On a robot's moving carriage, valves and a circuit board stand on a floor 195 mm wide and 260 mm long, and they need a lid that keeps hands and falling parts out but lets out up to 20 W of coil heat. Valves rise 54 mm and their tubes bend up to 92 mm above the floor; the floor's edges turn down 22 mm and have M4 nuts 13 mm below its top, at 120 mm either side of the middle. Separate end walls are welded in, a warning light 68 mm across sits centrally on top with two screws 40 mm apart and a lead, and 200 lids a year must come off easily for service.

One sheet bent into an arch covers the top and both sides, and the end walls close it. It is 1.5 mm DC01, 199 mm wide outside and 196 mm inside, which gives it 0.5 mm of play on each side of the 195 mm floor. At 198 mm it would bind: the inside would be 195 mm as well, which leaves nothing for paint and bending tolerance, and the welded end walls keep the sides from springing apart. At 264 mm the hood is long enough for the end walls to stand outside the floor's ends. Their designer is asked to widen them by 1 mm, to 196 mm, so that they fill the arch.

The top is 105 mm above the floor, which leaves 11 mm over the highest tubes. The sides run down 22 mm past the floor to cover its edges. Four M4 screws go in from the sides. Once they are out and the light's lead is unplugged, the hood lifts straight off, thanks to its play at the sides.

The shoulders are rolled to a 25 mm outside radius, which softens the two long top edges of a part that moves near people. Nine slanting slots in each side, 38 × 5 mm, let some air through just above the floor, and two shorter ones finish the row. They end 41 mm up, so warm air gathers above them and most of the heat leaves through the sheet. Hood and end walls have about 0.14 m² above the floor; at 5.5 W/m²K, usual for painted steel cabinets, 20 W warm the inside by about 26 K. In a hall at 35 °C that makes 61 °C, too much for valves that usually bear 50 °C, so the 20 W must not last. Four of the five valves keep their position without current: the controller must switch them with short pulses, which leaves only one coil of 2 W on for long, and a rise of about 3 K from it. The top has two screw holes for the light and a 10.5 mm hole for its lead.

CAD program (CadQuery, mm):

```python
"""Box hood."""

import cadquery as cq

SHEET = 1.5
BOX_W, BOX_L, BOX_H, BOX_SKIRT, BOX_R = 199, 264, 105, 22, 25  # the width leaves 0.5 of play on each side of the floor, which is 195 wide
CLEAR = {3: 3.4, 4: 4.5, 5: 5.5, 6: 6.6, 8: 9, 10: 11, 12: 13.5, 16: 17.5}


def make_box_hood():
    # bent sheet, open at the bottom and at both ends
    hood = (
        cq.Workplane("XY", origin=(0, 0, -BOX_SKIRT))
        .box(BOX_W, BOX_L, BOX_H + BOX_SKIRT, centered=(True, True, False))
        .edges("|Y and >Z")
        .fillet(BOX_R)
        .faces("<Z or <Y or >Y")
        .shell(-SHEET)
    )

    # beacon screws and cable hole in the top
    hood = (
        hood.copyWorkplane(cq.Workplane("XY", origin=(0, 0, BOX_H)))
        .pushPoints([(-20, 0), (20, 0)])
        .hole(CLEAR[4], SHEET)
        .pushPoints([(0, 0)])
        .hole(10.5, SHEET)
    )

    # screw holes and louvres through both side walls
    return (
        hood.copyWorkplane(cq.Workplane("YZ"))
        .pushPoints([(-120, -13), (120, -13)])
        .circle(CLEAR[4] / 2)
        .extrude(BOX_W, combine="cut", both=True)
        .copyWorkplane(cq.Workplane("YZ"))
        .pushPoints([(18 * k, 26) for k in range(-4, 5)])
        .slot2D(38, 5, 50)
        .extrude(BOX_W, combine="cut", both=True)
        .copyWorkplane(cq.Workplane("YZ"))
        .pushPoints([(-83, 34), (83, 18)])
        .slot2D(14, 5, 50)
        .extrude(BOX_W, combine="cut", both=True)
    )


result = make_box_hood()
```
